Needed: the rear half of a small tilting camera housing, which also limits the tilt to between level and 45° down. From the tilt axis, with the camera level, the front half's rim lies 1.5 mm behind, 18.9 mm wide and 15.3 mm high, with pilots for two 1.4 x 5 screws at 6.7 mm each side. The aircraft's wall stands 8.5 to 9.5 mm behind the axis. A window in it, 12.4 mm wide, has its sill 1.0 mm below the axis. Above, two fingers 1.2 mm wide, at 4.8 mm each side of the middle, end 8.3 mm over the axis, 5.8 to 8.0 mm behind it. A ribbon 5.6 mm wide leaves to the rear. A finger may push the camera's face with 5 N, 9.6 mm from the axis. Quantity: 200,000 a year.

The wall is only 8.5 mm behind the axis, and the housing must turn past it. So the back is part of a cylinder about the tilt axis, 7.8 mm in radius: the gap stays 0.7 mm at every angle, and the edge meets the front half's 15.3 mm rim.

Two lugs, 1.2 mm wide and 2 mm high, reach through the window to 10.8 mm. The screw recesses beside them hollow their outer sides by up to 0.3 mm at mid-height, where bending hardly loads them; the upper and lower edges keep the full width. Level, they rest on the sill. At 45° down they meet the two fingers. There a 5 N push gives 48 N·mm, and the fingers press straight down 6.9 mm behind the axis, with 3.5 N on each lug; that bends its root with about 6 MPa, little for ABS.

The piece is moulded with a 1.1 mm wall and parts at its rim. Lugs, screw recesses and the 6.4 x 1.4 mm ribbon slot all face the rear, so everything draws in one direction.

CAD program (FreeCAD, mm):

```python
"""Camera back."""

import math

import FreeCAD as App
import Part
from FreeCAD import Vector

PLATE = 1.1
DRAFT, ROUND_DRAFT = 0.6, 1.2  # degrees, on flat and on round walls
SMALL, LARGE = 1.4, 1.7  # tapping screws
CLEAR = {SMALL: 1.5, LARGE: 1.8}
HEAD = {SMALL: (2.7, 1.16), LARGE: (3.2, 1.41)}  # across, high
CAMERA_SPLIT = 1.5
CAMERA_R = 7.8
CAMERA_HALF = 9.45
CAMERA_SCREW_X = 6.7
CAMERA_LUG = (4.8, 10.8)


def tan(degrees):
    return math.tan(math.radians(degrees))


def oblong(x0, x1, z0, z1, y, inset=0.0):
    """A rectangular wire at height y, drawn inward by inset."""
    x0, x1, z0, z1 = x0 + inset, x1 - inset, z0 + inset, z1 - inset
    return Part.makePolygon([
        Vector(x0, y, z0), Vector(x1, y, z0), Vector(x1, y, z1), Vector(x0, y, z1), Vector(x0, y, z0),
    ])


def block(x0, x1, z0, z1, y0, y1, draft):
    """A rectangular block from y0 to y1, narrowing by draft on the way."""
    start = oblong(x0, x1, z0, z1, y0)
    end = oblong(x0, x1, z0, z1, y1, abs(y1 - y0) * tan(draft))
    return Part.makeLoft([start, end], True, True)


def bosses(places, d, y0, y1, draft):
    """Round bosses of diameter d at y0, narrowing by draft toward y1."""
    high = y1 - y0
    return [
        Part.makeCone(d / 2, d / 2 - high * tan(draft), high, Vector(x, y0, 0), Vector(0, 1, 0))
        for x in places
    ]


def barrel(r):
    """A cylinder of radius r along the x axis."""
    return Part.makeCylinder(r, 24, Vector(-12, 0, 0), Vector(1, 0, 0))


screws, (lug_x, reach) = (CAMERA_SCREW_X, -CAMERA_SCREW_X), CAMERA_LUG

back = barrel(CAMERA_R).common(
    block(-CAMERA_HALF + 0.1, CAMERA_HALF - 0.1, -9, 9, CAMERA_SPLIT, 9, DRAFT)
)

room = barrel(CAMERA_R - PLATE).common(
    block(-CAMERA_HALF + 1.2, CAMERA_HALF - 1.2, -9, 9, CAMERA_SPLIT, 9, DRAFT)
)
room = room.cut(bosses(screws, HEAD[SMALL][0] + 2.4, CAMERA_SPLIT, 9, -ROUND_DRAFT))
back = back.cut(room)

# tilt stops
stops = [
    block(side * lug_x - 0.6, side * lug_x + 0.6, -1, 1, reach, CAMERA_R - 0.6, -DRAFT)
    for side in (1, -1)
]
back = back.fuse(stops).removeSplitter()

back = back.cut(bosses(screws, HEAD[SMALL][0] + 0.15, CAMERA_SPLIT + 1, 12, -ROUND_DRAFT))
back = back.cut([
    Part.makeCylinder(CLEAR[SMALL] / 2, 1, Vector(x, CAMERA_SPLIT, 0), Vector(0, 1, 0))
    for x in screws
])
back = back.cut(Part.makeBox(6.4, 4, 1.4, Vector(-3.2, 5, -0.7)))  # for the ribbon

result = back.removeSplitter()
Part.show(result)
```
